- Closes the grease-filled gear chamber of a servo gearbox and carries the input shaft's bearing and seal.
- Datum: the housing's rear end face; plus is toward the gears.
- Housing: 79.98 ground bore, which holds the rear main bearing's outer ring from +7.5 on, 91.98 outside, M3 threads on an 86 circle (four on the axes, eight between).
- Input bearing 35 × 55 × 10, from −15 to −5, fitted from the motor side with the shaft. A picked shim, 0.45 to 0.75 thick, goes in on its motor side and takes up the end float. A circlip on the shaft, 44.2 over its lugs, spins close to it on the gear side.
- Input seal 28 × 40 × 7, from 0 to +7.
- Turning close by: a 65 mm nut and the carrier's end, back to −2; the carrier's 50.5 recess, with screw heads at +7.8; the rear main bearing's inner ring, with its rollers, beyond +4.5.
- The motor adapter sits on the rear face, 6 mm behind the datum, over a boss of up to 69. Its 92 mm sleeve passes over the cover's rim on to the housing.
- Shaft thrust 600 N, both ways, at 3,000 rpm.

The sun shaft must run true to the gears, so the cover centres in the rear main bearing's own ground bore. Its spigot is 79.97 mm, 0.01 mm free, and is cut in one chucking with the input bearing's seat. It is turned from 6061-T6 bar, which keeps the mass down.

The bearing goes in from the motor side against a shoulder, and a circlip groove on the open side holds it against thrust the other way. The groove leaves 0.5 mm between bearing and clip for the shim; without it the shaft would float by that much whenever the thrust turns round. A 45.5 mm pocket behind it clears the shaft's circlip. A thin web then backs the lip seal.

The gear side is milled out round the seal's 49 mm boss: 68 mm across for the nut, and 77.4 mm for the rollers. The boss reaches into the carrier's recess with 0.75 mm of air all round, so seal and nut share the same length.

An O-ring in the spigot's groove, squeezed by 20 %, keeps the grease in. Twelve 3.4 mm holes pass the screws.

The part in build123d (millimetres):

```python
"""Rear cover. Shuts the gear chamber, and carries the input bearing and its seal. It is centred in the bore of the rear main bearing.

Names that end in _Z are heights above the motor's face; the housing's rear end face, the datum, is at 55 there.
The part itself stands with its motor end on z = 0 and the gears above it, so the datum is at z = 20.5.
"""

import math
from build123d import *

EDGE = 0.3
LEAD_IN = 0.5
SEAT_FIT = 0.02  # tight at the bearings' outer rings (N6)
CLOSE_FIT = 0.01  # free at the cover's spigot (h4, gauged to its bore)
CLEARANCE = {3: 3.4, 5: 5.5, 6: 6.6}
SLEEVE_Z = 49
HOUSING_Z = 55
MAIN_BEARING = (55, 80, 17)
INPUT_BEARING, INPUT_BEARING_Z = (35, 55, 10), 40
INPUT_SHOULDER_Z = INPUT_BEARING_Z + INPUT_BEARING[2]
MAIN_BORE, INPUT_BORE = MAIN_BEARING[1] - SEAT_FIT, INPUT_BEARING[1] - SEAT_FIT
INPUT_SEAL, INPUT_SEAL_Z = (28, 40, 7), 55
O_GROOVE_D = 77.6
O_GROOVE_W = 2.2
BORE_GROOVE_D, BORE_GROOVE_W, BORE_CLIP_T = 58, 2.15, 2  # DIN 472 55
SHIM_T = 0.5
COVER_Z, COVER_BOSS_D, COVER_D, COVER_END_Z = 34.5, 69, 91.6, INPUT_SEAL_Z + INPUT_SEAL[2]
COVER_SPIGOT_D = MAIN_BORE - CLOSE_FIT
NUT_ROOM_D, NUT_ROOM_Z, ROLLER_ROOM_D, ROLLER_ROOM_Z, SEAL_BOSS_D = 68, 52.2, 77.4, 59, 49
SHOULDER_BORE, CLIP_ROOM_D, CLIP_ROOM_Z, WEB_BORE, WEB_Z = 51, 45.5, 50.6, 37, 53
SCREW_CIRCLE = 86
SCREW_THREAD = 3
COVER_SCREWS = 4
ADAPTER_SCREWS = 8
ADAPTER_SCREW_ANGLE = 180 / ADAPTER_SCREWS


def outline(base, *corners):
    """A turned outline as (diameter, height over base). A corner is (diameter, height), with its chamfer as a third size."""
    points = []
    for k, (d, z, *chamfer_size) in enumerate(corners):
        if not chamfer_size:
            points.append((d, z - base))
            continue
        for other in (corners[k - 1], corners[k + 1]):
            share = chamfer_size[0] / math.hypot((other[0] - d) / 2, other[1] - z)
            points.append((d + (other[0] - d) * share, z + (other[1] - z) * share - base))
    return points


def half_section(points, fillets=None):
    """The sketch to revolve. fillets: a radius for each corner (diameter, height) that is rounded."""
    with BuildSketch(Plane.XZ) as section:
        with BuildLine():
            Polyline([(d / 2, z) for d, z in points], close=True)
        make_face()
        for (d, z), radius in (fillets or {}).items():
            fillet(section.vertices().sort_by_distance((d / 2, z, 0))[0], radius)
    return section.sketch


COVER_SECTION = outline(
    COVER_Z,
    (INPUT_BORE + 2 * LEAD_IN, COVER_Z), (COVER_BOSS_D, COVER_Z, LEAD_IN), (COVER_BOSS_D, SLEEVE_Z),
    (COVER_D, SLEEVE_Z, LEAD_IN), (COVER_D, HOUSING_Z, EDGE), (COVER_SPIGOT_D, HOUSING_Z), (COVER_SPIGOT_D, COVER_END_Z, EDGE),
    (INPUT_SEAL[1], COVER_END_Z, LEAD_IN), (INPUT_SEAL[1], INPUT_SEAL_Z), (WEB_BORE, INPUT_SEAL_Z), (WEB_BORE, WEB_Z),
    (CLIP_ROOM_D, WEB_Z), (CLIP_ROOM_D, CLIP_ROOM_Z), (SHOULDER_BORE, CLIP_ROOM_Z), (SHOULDER_BORE, INPUT_SHOULDER_Z),
    (INPUT_BORE, INPUT_SHOULDER_Z), (INPUT_BORE, COVER_Z + LEAD_IN))
O_RING_GROOVE = (O_GROOVE_D, COVER_SPIGOT_D, HOUSING_Z - COVER_Z, O_GROOVE_W)
BORE_CLIP_Z = INPUT_BEARING_Z - SHIM_T - BORE_CLIP_T
BORE_GROOVE = (BORE_GROOVE_D, INPUT_BORE, BORE_CLIP_Z - COVER_Z, BORE_GROOVE_W)


def groove_section(floor_d, mouth_d, z, width):
    beyond = mouth_d + math.copysign(1, mouth_d - floor_d)
    return half_section([(floor_d, z), (beyond, z), (beyond, z + width), (floor_d, z + width)])


with BuildPart() as cover:
    revolve(half_section(COVER_SECTION), Axis.Z)
    for groove in (O_RING_GROOVE, BORE_GROOVE):
        revolve(groove_section(*groove), Axis.Z, mode=Mode.SUBTRACT)
    for d, floor in ((NUT_ROOM_D, NUT_ROOM_Z), (ROLLER_ROOM_D, ROLLER_ROOM_Z)):
        with BuildSketch(Plane.XY.offset(floor - COVER_Z)):
            Circle(d / 2)
            Circle(SEAL_BOSS_D / 2, mode=Mode.SUBTRACT)
        extrude(amount=COVER_END_Z - floor, mode=Mode.SUBTRACT)
    for count, angle in ((COVER_SCREWS, 0), (ADAPTER_SCREWS, ADAPTER_SCREW_ANGLE)):
        with PolarLocations(SCREW_CIRCLE / 2, count, angle):
            Hole(CLEARANCE[SCREW_THREAD] / 2)

result = cover.part
```
